- Carries two lift pods and one side of the tail of an unmanned aircraft. 40 a year.
- Datum: front end, distances aft. All clamps are bored 80 mm.
- Nose fitting: three vertical 8 mm sleeves at 20, 55 and 90.
- Wing clamps at 2,439 and 2,664; tail clamps at 5,650 and 5,855. The tail's trailing edge is at 6,025.
- Pods centred at 1,290 and 3,940. Each needs 25 mm cable openings above and below, 6 mm locating pins above and below 52 ahead of centre, and M3 screws on both flanks 145 ahead and behind.
- Cables enter from above through 25 mm grommets at 2,300, 2,350 and 5,710, and run inside.
- Each pod lifts up to 1,470 N. The nose fitting gives little vertical support.
- Outdoors.

With little help at the nose, the boom is a cantilever from the front wing clamp. The front pod gives 1,470 N × 1.15 m = 1,690 N m there. An 80 mm tube with a 3 mm wall has a section modulus of 13,470 mm³, so it sees 126 MPa. The rear pod has the longer arm: 1,470 N × 1.276 m = 1,876 N m at the rear wing clamp, or 139 MPa.

The cable opening at 2,350 is worse. It takes metal from the most stressed fibre and leaves about 9,800 mm³. With 1,560 N m at that point the stress is 159 MPa, before the rise at the hole's edge. That local rise is why I choose 7075-T6, which yields near 500.

The 74 mm bore takes the cables. The wall holds six turns of M3, so the fairings need no nuts.

Drawn tube is sawn to 6,000 mm and drilled in a jig, since pins and openings must line up along the whole length. Paint protects it.

CAD program (build123d, mm):

```python
"""Boom. z runs aft from its front end, and -y is up in flight.

BOOM_Y, NOSE_SCREWS, BOOM_PORTS and POD_Y count from the aircraft's nose, 580 ahead of the boom's front end.
"""

import math
from build123d import *

NOSE_Z, RAKE = 1030, 1.5  # the chine plane starts at the nose and rises aft
FIT = 0.2  # play of a bonded tube in its bore
PORT_D = 24
PAYLOAD_T = 6
PAYLOAD_GRID = 100
RAIL, RAIL_Y, RAIL_SCREW_Y = (12, 16, 300), 1410, (1430, 1690)  # the avionics deck unscrews from two rails
TANK = (330, 600, 136)
STRAP_Y = (-20, 200)
MOUNT_POST = (20, 114)
SEAM_GAP = 2
RIB_T = 6
CANARD_SEAM = 407
CANARD_DIHEDRAL = 1.1
CANARD_SLEEVE = dict(y=335, z=10.5, d=32, wall=1.8, joiner=28, inside=250, outside=196)
WING_SEAM = 1170
WING = [(0, 2790, 3450, 70, 42), (2430, 3020, 3450, 37, 23)]
MAIN_SLEEVE = dict(y=3020, z=14, d=80, wall=2.6, joiner=74, inside=400, outside=392)
REAR_SLEEVE = dict(y=3245, z=9, d=40, wall=1.7, joiner=36, inside=250, outside=392)
LOCK_X = 1145
EYE_AHEAD = 56
BLOCK_TOP = 48.2
CANARD_LOCK_X = 389
CANARD_BLOCK_TOP = 21.5
TAIL_Y, PEAK_Z, TAIL_SLOPE, TAIL_SPAN = 6130, 1943, 33.5, 1612
TAIL = [(0, 0, 480, 32, 32), (TAIL_SPAN, 0, 480, 32, 32)]
TAIL_SPAR = (25, 25, 2)
TAIL_SPAR_START = 24
TAIL_SCREWS = (85, 1570)
TAIL_PLUG = (160, 22)
FLAP = 688
FLAP_CHORD = 130
FLAP_R = 16
FLAP_SKIN = 1.5
FLAP_RIB_T = 5
SHAFT_D = 10
FLAP_PITCH = FLAP + RIB_T + 2.6  # bearing rib to bearing rib
AILERON_START = 720
RUDDER_START = 150
HORN = 46
SERVO_FLANGE = 14
SERVO_RIB = SERVO_FLANGE + RIB_T / 2
COVER = (-80, 90, 54)
COVER_T = 2
COVER_AHEAD = 130
COVER_SCREW_Y = 48
SET_SCREW_ANGLE = 36
AILERONS, RUDDERS = ([start + FLAP_PITCH / 2 + k * (FLAP_PITCH + RIB_T + 1) for k in (0, 1)] for start in (AILERON_START, RUDDER_START))
AILERON_RIBS = {f"{which} aileron {rib} rib": x + by for which, x in zip(("Inner", "Outer"), AILERONS)
                for rib, by in (("root", -FLAP_PITCH / 2), ("servo", SERVO_RIB), ("tip", FLAP_PITCH / 2))}
BOOM_X, BOOM_Z, BOOM_D, BOOM_WALL, BOOM_Y = 1380, 1000, 80, 3, (580, 6580)
NOSE_SCREWS = (600, 635, 670)
PYLON_Z = (53, 65)
BOOM_PORTS, BOOM_PORT_D = (2880, 2930, TAIL_Y + TAIL_PLUG[0]), 25  # cable holes
NOSE_SLEEVE = (8, 1.2)  # the nose screws clamp through these
CLAMP_SCREW_X = 54
CLAMP_EAR = 18
CLAMP_SLIT = 1
SADDLE_H = 48
POD_Y = (1870, 4520)
POD_H = 240
POD_SCREW_Y = 145
PLATE_T = 8
TIE_CIRCLE = 168
POD_SADDLE_Y = 52
POD_SADDLE_SCREW_X = 30
TIE_DRAW = 1  # the tie posts stop short, so that their screws clamp the saddles on the boom
MOTOR_BOLTS = 70
ESC_X = 61
ESC_SCREW_Y = 22
BOWS = {"Front": (2720, 665, 20), "Rear": (3800, 800, 16)}  # y, height, splay
BRACE_Z = (135, 195)
BRACE_FACE = {"Front": 1, "Rear": -1}
GEAR_HANGER_W = 44
GEAR_HANGER_T = 16
GEAR_SCREW_Y = 37
GEAR_BOLTS = [(y, z) for y in (-13, 13) for z in (-62, -22)]
AIR = Pos(0, 0, NOSE_Z) * Rot(RAKE, 0, 0)
CANARD_AT = AIR * Pos(CANARD_SEAM + SEAM_GAP, 0, 0) * Rot(0, -CANARD_DIHEDRAL, 0)
TAIL_AT = Pos(0, TAIL_Y, PEAK_Z) * Rot(0, TAIL_SLOPE, 0)
LENGTHWISE = Location(Plane.YZ)
PITCHES = {3: 0.5, 4: 0.7, 5: 0.8, 6: 1, 8: 1.25, 10: 1.5}
EDGE = 0.04  # leaves the leading edge a crisp parting line


def foil(u):
    """The aerofoil's height at the share u of its chord, 1 at its thickest; it runs on below zero at both ends."""
    if u < 0:
        return 3.24 * u / (2 * EDGE)
    if u > 1:
        return -1.71 * (u - 1) - 14 * (u - 1) ** 2
    return 3.24 * (math.sqrt(u + EDGE ** 2) - EDGE) * (1 - u) * (1 - 0.45 * u)


def station(rows, x):
    """Leading edge, trailing edge, height and depth of a straight-tapered panel at x."""
    (x0, *a), (x1, *b) = rows
    return [p + (q - p) * (x - x0) / (x1 - x0) for p, q in zip(a, b)]


def toward(at, along):
    return Location(Plane(at, z_dir=along))


def spot(at, *point):
    return (at * Pos(*point)).position


def ring(count, d, start=0):
    return [(d / 2 * math.cos(a), d / 2 * math.sin(a)) for a in (math.radians(start + 360 * k / count) for k in range(count))]


def hole(at, along, d, depth, tap=False, sink=0):
    return dict(at=Vector(at), along=Vector(along).normalized(), d=d, depth=depth, tap=tap, sink=sink)


def bit(h):
    """The room of a plain, countersunk or tapped hole; a tap's core hole goes three pitches deeper."""
    d = h["d"]
    steps = [(h["sink"] / 2 + 2, -2), (d / 2, (h["sink"] - d) / 2)] if h["sink"] else [(d / 2, -4)]
    steps += [(d / 2, h["depth"])] + [((d - PITCHES[d]) / 2, h["depth"] + more) for more in ((0, 3 * PITCHES[d]) if h["tap"] else ())]
    outline = Wire.make_polygon([(r, 0, z) for r, z in [(0, steps[0][1]), *steps, (0, steps[-1][1])]])
    return Solid.revolve(Face(outline), 360, Axis.Z).moved(toward(h["at"], h["along"]) * Rot(0, 0, 37))


def drill(holes):
    for h in holes:
        add(bit(h), clean=False, mode=Mode.SUBTRACT)


def across(at, flip="x"):
    """The place of the twin on the right side, for a piece that is symmetric, or mirrored, along its own axis flip."""
    plane = Plane(at)
    origin, x, z = (Vector(-v.X, v.Y, v.Z) for v in (plane.origin, plane.x_dir, plane.z_dir))
    return Location(Plane(origin, -x if flip == "x" else x, -z if flip == "z" else z))


def both(places, flip="x"):
    return [*places, *(across(at, flip) for at in places)]


def gear_bolts(bow):
    """Where a bow's hanger is bolted to the side web: y and height above the floor."""
    y = BOWS[bow][0]
    return [(y + dy, round(spot(AIR, 0, y, 0).Z) + dz) for dy, dz in GEAR_BOLTS]


NOSE_RIB_AT = CANARD_AT * Pos((BOOM_X - CANARD_SEAM - SEAM_GAP) / math.cos(math.radians(CANARD_DIHEDRAL)), 0, 0) * Rot(0, CANARD_DIHEDRAL, 0) * LENGTHWISE


def cover_seat(rows, x):
    """The middle of the face that a servo cover is screwed to, in the plane of the rib at x."""
    lead, trail, _, down = station(rows, x)
    y = rows[0][2] - FLAP_CHORD - COVER_AHEAD
    fore, aft = (down * foil((y + way * COVER[2] - lead) / (trail - lead)) for way in (-1, 1))
    return Pos(y, COVER_T - 0.5 - (fore + aft) / 2) * Rot(0, 0, math.degrees(math.atan((fore - aft) / (2 * COVER[2]))))


def cover_taps(seat):
    return [hole(spot(seat, y, 0, 0), Plane(seat).y_dir, 3, 7.5, tap=True) for y in (-COVER_SCREW_Y, COVER_SCREW_Y)]


TONGUE_TOP = TAIL_SPAR[1] / 2 - TAIL_SPAR[2]  # the screw draws a tongue against this wall of the spar
TONGUE_H = 2 * TONGUE_TOP - 0.4
FOOT = spot(TAIL_AT.inverse(), BOOM_X, TAIL_Y, BOOM_Z)  # the boom's axis as the tail panel sees it
SET_SCREW_WAY = Vector(0, -1, 0).rotate(Axis.Z, -SET_SCREW_ANGLE)  # in the horn rib, out through the slot


def hanger_drop(sleeve):
    return spot(AIR, 0, sleeve["y"], sleeve["z"]).Z - BOOM_Z - SADDLE_H


TIES = ring(4, TIE_CIRCLE, 45)
PLATE_UNDER = POD_H / 2 - PLATE_T
SADDLE_SCREWS = [(x, y) for x in (-POD_SADDLE_SCREW_X, POD_SADDLE_SCREW_X) for y in (-POD_SADDLE_Y, POD_SADDLE_Y)]
ESC_SCREWS = [(ESC_X, -ESC_SCREW_Y), (ESC_X, ESC_SCREW_Y)]
UP, DOWN, AFT, FORE = (0, 0, 1), (0, 0, -1), (0, 1, 0), (0, -1, 0)
SLEEVES = {"Main sleeve": (MAIN_SLEEVE, WING_SEAM - 1), "Rear sleeve": (REAR_SLEEVE, WING_SEAM - 1), "Canard sleeve": (CANARD_SLEEVE, CANARD_SEAM - 0.5)}
HANGERS = {"Main hanger": MAIN_SLEEVE, "Rear hanger": REAR_SLEEVE}


def through_wall(x, y, z, d, tap=False):
    """A radial hole in a tube that lies along z."""
    return hole((x, y, z), (-x, -y, 0), d, 4.5 if tap else 8 + d / 8, tap=tap)


def ear_holes(screw_x, depth, tap):
    return [hole((x, CLAMP_SLIT, 0), AFT, 6 if tap else 6.6, depth, tap=tap) for x in (-screw_x, screw_x)]


def end_taps(length, d, depth):
    return [hole((0, 0, 0), UP, d, depth, tap=True), hole((0, 0, length), DOWN, d, depth, tap=True)]


def boom_holes():
    r, along = BOOM_D / 2, lambda y: y - BOOM_Y[0]
    holes = [through_wall(0, way * r, along(y), NOSE_SLEEVE[0] + FIT) for y in NOSE_SCREWS for way in (1, -1)]
    holes += [through_wall(0, -r, along(y), BOOM_PORT_D) for y in BOOM_PORTS]
    for y in POD_Y:
        holes += [through_wall(0, way * r, along(y + dy), d) for way in (1, -1) for dy, d in ((0, BOOM_PORT_D), (-POD_SADDLE_Y, 6.1))]
        holes += [through_wall(hand * r, 0, along(y + way * POD_SCREW_Y), 3, tap=True) for hand in (1, -1) for way in (1, -1)]
    return holes


def boom_rib_holes():
    to_rib = NOSE_RIB_AT.inverse()
    ends = [[spot(to_rib, BOOM_X, y, BOOM_Z + PYLON_Z[1] + rise) for rise in (0, 1)] for y in NOSE_SCREWS]
    return [hole(a, b - a, 5, depth, tap=True) for (a, b), depth in zip(ends, (19, 17, 13))]


PIN_HOLE = hole((0, 0, FLAP_RIB_T / 2), DOWN, SHAFT_D + FIT, FLAP_RIB_T + 4)
HOLES = {
    "Payload plate": [hole((x * PAYLOAD_GRID, y * PAYLOAD_GRID, PAYLOAD_T / 2), DOWN, 6, PAYLOAD_T + 2, tap=True) for x in (-1.5, -0.5, 0.5, 1.5) for y in range(-2, 3)],
    "Main sleeve": [through_wall(0, MAIN_SLEEVE["d"] / 2, SLEEVES["Main sleeve"][1] + hand * LOCK_X, 8.3) for hand in (1, -1)],
    "Canard sleeve": [through_wall(0, CANARD_SLEEVE["d"] / 2, SLEEVES["Canard sleeve"][1] + hand * CANARD_LOCK_X, 5.3) for hand in (1, -1)],
    "Main joiner": [through_wall(0, MAIN_SLEEVE["joiner"] / 2, MAIN_SLEEVE["inside"] - WING_SEAM + LOCK_X, 8.3)],
    "Canard joiner": [through_wall(0, CANARD_SLEEVE["joiner"] / 2, CANARD_SLEEVE["inside"] - CANARD_SEAM + CANARD_LOCK_X, 5.3)],
    "Root block": [hole((0, BLOCK_TOP, 0), FORE, 8, 12, tap=True), hole((-EYE_AHEAD, BLOCK_TOP, 0), FORE, 10, 20, tap=True)],
    "Lock block": [hole((0, CANARD_BLOCK_TOP, 0), FORE, 5, 9, tap=True)],
    "Fuel tank": [hole((0, y, TANK[2] / 2), DOWN, PORT_D, 14) for y in STRAP_Y],
    "Mount post": end_taps(MOUNT_POST[1], 8, 26),
    "Boom rib": boom_rib_holes(),
    "Tail spar": [hole((0, TAIL_SPAR[1] / 2, x - TAIL_SPAR_START), FORE, 5.5, 5) for x in TAIL_SCREWS],
    "Peak joiner": [hole(spot(at, TAIL_SCREWS[0], TONGUE_TOP, 0), -Plane(at).y_dir, 5, TONGUE_H + 2, tap=True) for at in both([Rot(0, 0, -TAIL_SLOPE)], "z")],
    "Deck rail": [hole((0, RAIL[1] / 2, y - RAIL_Y), FORE, 4, 10, tap=True) for y in RAIL_SCREW_Y],
    **{name: cover_taps(cover_seat(WING, x)) for name, x in AILERON_RIBS.items() if "servo" in name},
    "Tail servo rib": cover_taps(cover_seat(TAIL, 0)),
    "Flap rib": [PIN_HOLE],
    "Horn rib": [PIN_HOLE, hole((0, -HORN, FLAP_RIB_T / 2), DOWN, 4, FLAP_RIB_T + 2, tap=True),
                 hole(SET_SCREW_WAY * (FLAP_R - FLAP_SKIN - 0.1), -SET_SCREW_WAY, 3, 11, tap=True)],
    "Boom": boom_holes(),
    "Boom cap": ear_holes(CLAMP_SCREW_X, CLAMP_EAR + 2, False),
    "Wing saddle": ear_holes(CLAMP_SCREW_X, SADDLE_H + 2, False),
    "Tail foot": ear_holes(CLAMP_SCREW_X, CLAMP_EAR + 8, True) + [hole((TONGUE_TOP - FOOT.Z, FOOT.X - TAIL_SCREWS[1], 0), (-1, 0, 0), 5, TONGUE_H + 2, tap=True)],
    **{name: [hole((0, -hanger_drop(sleeve), 0), AFT, 6, 17, tap=True)] for name, sleeve in HANGERS.items()},
    "Motor plate": [hole((*p, PLATE_T / 2), DOWN, d, PLATE_T + 3, sink=sink) for points, d, sink in
                    ((ring(4, MOTOR_BOLTS, 45), 6.6, 0), (TIES, 5.5, 0), (SADDLE_SCREWS + ESC_SCREWS, 5.5, 11.4)) for p in points],
    "Pod saddle": [hole((x, PLATE_UNDER, 0), FORE, 5, 12, tap=True) for x in (-POD_SADDLE_SCREW_X, POD_SADDLE_SCREW_X)] + [hole((0, BOOM_D / 2, 0), AFT, 6.1, 15)],
    "Tie post": end_taps(2 * PLATE_UNDER - TIE_DRAW, 5, 15),
    "Gear cap": ear_holes(GEAR_SCREW_Y, CLAMP_EAR + 2, False),
    **{f"{bow} gear hanger": ear_holes(GEAR_SCREW_Y, CLAMP_EAR + 8, True)
       + [hole((y - BOWS[bow][0], z - BOWS[bow][1], GEAR_HANGER_T / 2), DOWN, 6, GEAR_HANGER_T + 2, tap=True) for y, z in gear_bolts(bow)]
       + [hole((way * GEAR_HANGER_W / 2, z, 0), (-way, 0, 0), 6, 16, tap=True) for z in BRACE_Z] for bow, way in BRACE_FACE.items()},
}
d = BOOM_D
wall = BOOM_WALL
length = BOOM_Y[1] - BOOM_Y[0]
holes = HOLES["Boom"]

with BuildPart() as tube:
    with BuildSketch():
        Circle(d / 2)
        if wall:
            Circle(d / 2 - wall, mode=Mode.SUBTRACT)
    extrude(amount=length)
    drill(holes)

result = tube.part
```
